This part holds the battery under the steel floor of a hospital delivery robot, so that it slides out to the rear for a change. Heights are from the ground and y runs rearward from the wheel axle, in mm. The floor's underside is at 208, and its rear flange has its inner face at y 393. Two cross ribs, 4 thick, pass at y 189 and 300 with their lower edges at 167. The battery is 160 wide, 345 long and 108 high, weighs 7.8 kg, and lies with its front at y 46.5 and its top at 166. Its 35.4 × 17.4 plug enters a socket seated at y 41, height 140, with screws 52 apart. A 12 mm grommet for a sensor lead sits in one side at y 366, height 188. Sills shake the battery with three times its weight. Nothing may hang below 45; 200 are needed yearly.

The battery needs a floor, two guides and a wall for its socket, all hung from the steel above. One sheet of 2 mm S235 gives all of them: it is laser-cut and folded into a U, with the end wall folded up first. The top edges are welded to the robot's floor.

Three times the battery's weight is 230 N. Across the 162 mm width that gives 230 × 162 / 8 = 4.7 N m on 231 mm³, or 20 MPa.

The sides leave the battery 1 mm each. Slots 4.4 mm wide let the cross ribs through, and the ribs' edges, 1 mm above the battery, keep it down. The end wall is 80 mm wide, with a 38 × 20 mm window that gives the plug 1.3 mm all round. The underside lies 56 mm above the ground. The rear upper corners are cut back 6 mm to clear the bend of the floor's flange.

CAD program (FreeCAD, mm):

```python
"""Battery cradle. A tunnel, welded under the chassis and slotted for the ribs; the battery slides in from the rear, into a socket on the end wall."""

import FreeCAD as App
import Part
from FreeCAD import Vector

X, Y = Vector(1, 0, 0), Vector(0, 1, 0)
CLEAR = {3: 3.4, 4: 4.5, 5: 5.5, 6: 6.6, 8: 9, 10: 11}  # clearance holes, ISO 273
WALL = 3  # thickness of the plastic lid that lies on the robot's steel floor
LID_TOP = 215
CHASSIS_T, CHASSIS_TOP = 4, LID_TOP - WALL
CHASSIS_UNDER = CHASSIS_TOP - CHASSIS_T
CHASSIS_Y = 397
RIB_Y = (189, 300)
STUD_HOLE = 12
BATTERY = (160, 345, 108)
BATTERY_LOW = 58
BATTERY_BACK = CHASSIS_Y - 5.5
BATTERY_FRONT, BATTERY_TOP = BATTERY_BACK - BATTERY[1], BATTERY_LOW + BATTERY[2]
TUNNEL_T, TUNNEL_X, TUNNEL_END, TUNNEL_WAY = 2, BATTERY[0] / 2 + 1, CHASSIS_Y - CHASSIS_T - 1, (366, 188)
SOCKET_WALL_Y, SOCKET_Z, SOCKET_BODY, SOCKET_PITCH, BATTERY_NOSE = BATTERY_FRONT - 3.5, 140, (64, 28, 26), 52, (36, 18, 14)


def folded(outer, inner, way, thickness):
    """A bent sheet between two paths, extruded along way, with an inner radius of one thickness."""
    points = outer + inner[::-1]
    sheet = Part.Face(Part.makePolygon(points + points[:1])).extrude(way)
    for path, radius in ((outer, 2 * thickness), (inner, thickness)):
        middles = [p + way * 0.5 for p in path[1:-1]]
        bends = [e for e in sheet.Edges if any((e.CenterOfMass - m).Length < 1e-3 for m in middles)]
        sheet = sheet.makeFillet(radius, bends)
    return sheet


def both(size):
    return (size, -size)


t, low = TUNNEL_T, BATTERY_LOW - TUNNEL_T
wall, start = TUNNEL_X + t, SOCKET_WALL_Y + t

# the tunnel, with its upper rear corners cut off
outer = [Vector(x, start, z) for x, z in ((-wall, CHASSIS_UNDER), (-wall, low), (wall, low), (wall, CHASSIS_UNDER))]
inner = [Vector(x, start, z) for x, z in ((-wall + t, CHASSIS_UNDER), (-wall + t, low + t), (wall - t, low + t), (wall - t, CHASSIS_UNDER))]
tunnel = folded(outer, inner, Y * (TUNNEL_END - start), t)
corners = [Vector(x, TUNNEL_END, CHASSIS_UNDER) for x in both(wall - t / 2)]
tunnel = tunnel.makeChamfer(6, [e for e in tunnel.Edges if any((e.CenterOfMass - c).Length < 1e-3 for c in corners)])

# the end wall, with a flange that laps into the tunnel's floor
half = SOCKET_BODY[0] / 2 + 8
front, lap = SOCKET_WALL_Y - t, start + 1
outer = [Vector(-half, y, z) for y, z in ((lap, low), (front, low), (front, CHASSIS_UNDER))]
inner = [Vector(-half, y, z) for y, z in ((lap, low + t), (SOCKET_WALL_Y, low + t), (SOCKET_WALL_Y, CHASSIS_UNDER))]
cradle = tunnel.fuse(folded(outer, inner, X * (2 * half), t)).removeSplitter()

# slots for the ribs
for y in RIB_Y:
    slot = Part.makeBox(2 * wall, CHASSIS_T + 0.4, CHASSIS_UNDER - BATTERY_TOP - 0.8, Vector(-wall, y - CHASSIS_T / 2 - 0.2, BATTERY_TOP + 0.8))
    cradle = cradle.cut(slot)

# the socket's window and screw holes
width, height = [size + 2 for size in BATTERY_NOSE[:2]]
window = Part.makeBox(width, t, height, Vector(-width / 2, front, SOCKET_Z - height / 2))
window = window.makeFillet(4, [e for e in window.Edges if abs(e.Length - t) < 1e-6])
cradle = cradle.cut(window)
for u in both(SOCKET_PITCH / 2):
    cradle = cradle.cut(Part.makeCylinder(CLEAR[4] / 2, t, Vector(u, front, SOCKET_Z), Y))

cradle = cradle.cut(Part.makeCylinder(STUD_HOLE / 2, t, Vector(TUNNEL_X, *TUNNEL_WAY), X))  # the rear floor sensor's lead

result = cradle.removeSplitter()
Part.show(result)
```
